Two 4 mm cables pass down through the deck of a laboratory pipetting robot, to units that hang below it. The deck is an aluminium plate 6 mm thick with a 22.2 mm hole, and a 12 mm laminate worktop with the same hole lies directly under it. The part must keep the cables off the plate's edge, and stop liquid spilt on the deck from running down the hole onto the equipment beneath. It carries no load beyond a tug on a cable. One goes into each robot, 60 a year.

A rubber grommet would guard the edge but stand too low to hold back a puddle, so this is a collar with a raised rim. The rim stands 12 mm above the deck and is 26 mm across, which gives it a 1.9 mm ledge all round to sit on and to seal against.

Below it, a 22 mm spigot fills the plate's 6 mm thickness, with 0.1 mm a side for adhesive and a 0.3 mm chamfer to start it. Bonding seals the joint as well as holding it. The 18 mm bore passes both cables with ample room and leaves the spigot a 2 mm wall.

It is turned from ABS rod, drilled and parted off, then tumbled so that no sharp edge meets a cable. Sixty a year would not repay a mould.

The model, in CadQuery:

```python
"""Deck collar."""

import cadquery as cq

DECK_T = 6
DECK_HOLE_D = 22
DECK_COLLAR = (26, 18, 12)
LEAD_IN = 0.3


def turned(*outline):
    """A solid of revolution about z through (radius, z)."""
    return cq.Workplane("XZ").polyline(outline).close().revolve(360, (0, 0), (0, 1))


def collar_outline():
    """The spigot that goes into the deck, and the upstand that sits on it."""
    spigot, upstand = DECK_HOLE_D / 2, DECK_COLLAR[0] / 2
    return [(spigot - LEAD_IN, 0), (spigot, LEAD_IN), (spigot, DECK_T), (upstand, DECK_T), (upstand, DECK_T + DECK_COLLAR[2])]


bore = DECK_COLLAR[1] / 2

result = turned((bore, 0), *collar_outline(), (bore, DECK_T + DECK_COLLAR[2]))
```
